- Seals the gap between a touchscreen and the cover above it on a robot that serves drinks, and stops the two from rattling.
- Glass: flat, 246 × 166 mm. The lit display in its middle is 223 × 125 mm and must stay in full view.
- Cover: a flat underside, 1.5 mm above the glass, with a 224 × 127 mm opening centred on the display.
- The screen is drawn up from below. A hard press by a guest may push the glass down by up to 0.3 mm, and the seal must hold then too.
- It has to stay on the glass while the screen is fitted from underneath.
- Splashes and cleaning spray, indoors.
- 3,000 a year.

The gap opens when someone presses the glass, so the seal needs stored squeeze. A soft foam, 2 mm thick when free, is pressed to 1.5 mm. That stores 0.5 mm of squeeze against the 0.3 mm the glass can move. Not all of it comes back, as foam that stays squeezed takes a set, and open cells would let water through. So the foam must be a closed-cell grade whose set is at most a quarter of its squeeze: 0.5 × 0.75 = 0.375 mm then still comes back, just over the 0.3 mm needed.

It is a flat frame, cut on a steel-rule die from self-adhesive sheet, and sticks to the glass before the screen goes in. A moulded seal would need a tool of its own and a groove to sit in.

The inner edge is 226 × 129 mm, 1 mm back from the cover's opening on every side, so the foam doesn't creep into view when squeezed. The frame is 7 mm wide, broad enough to handle without tearing. It measures 240 × 143 mm outside, which leaves at least 3 mm of glass all round for placing it by hand. Inner corners of 3 mm keep it from splitting there.

CAD program (FreeCAD, mm):

```python
"""Screen gasket."""

import FreeCAD as App
import Part
from FreeCAD import Vector

SCREEN_WINDOW = (224, 127)
GASKET_W = 7
GASKET_FREE = 2


def rounded_box(w, h, r, z, height):
    box = Part.makeBox(w, h, height, Vector(-w / 2, -h / 2, z))
    corners = [e for e in box.Edges if e.BoundBox.ZLength > height / 2]
    return box.makeFillet(r, corners)


def window(w, h, r, reach=8):
    return rounded_box(w, h, r, -reach, 2 * reach)


w, l = (size + 2 for size in SCREEN_WINDOW)
gasket = rounded_box(w + 2 * GASKET_W, l + 2 * GASKET_W, 6, 0, GASKET_FREE)
gasket = gasket.cut(window(w, l, 3))

result = gasket
Part.show(result)
```
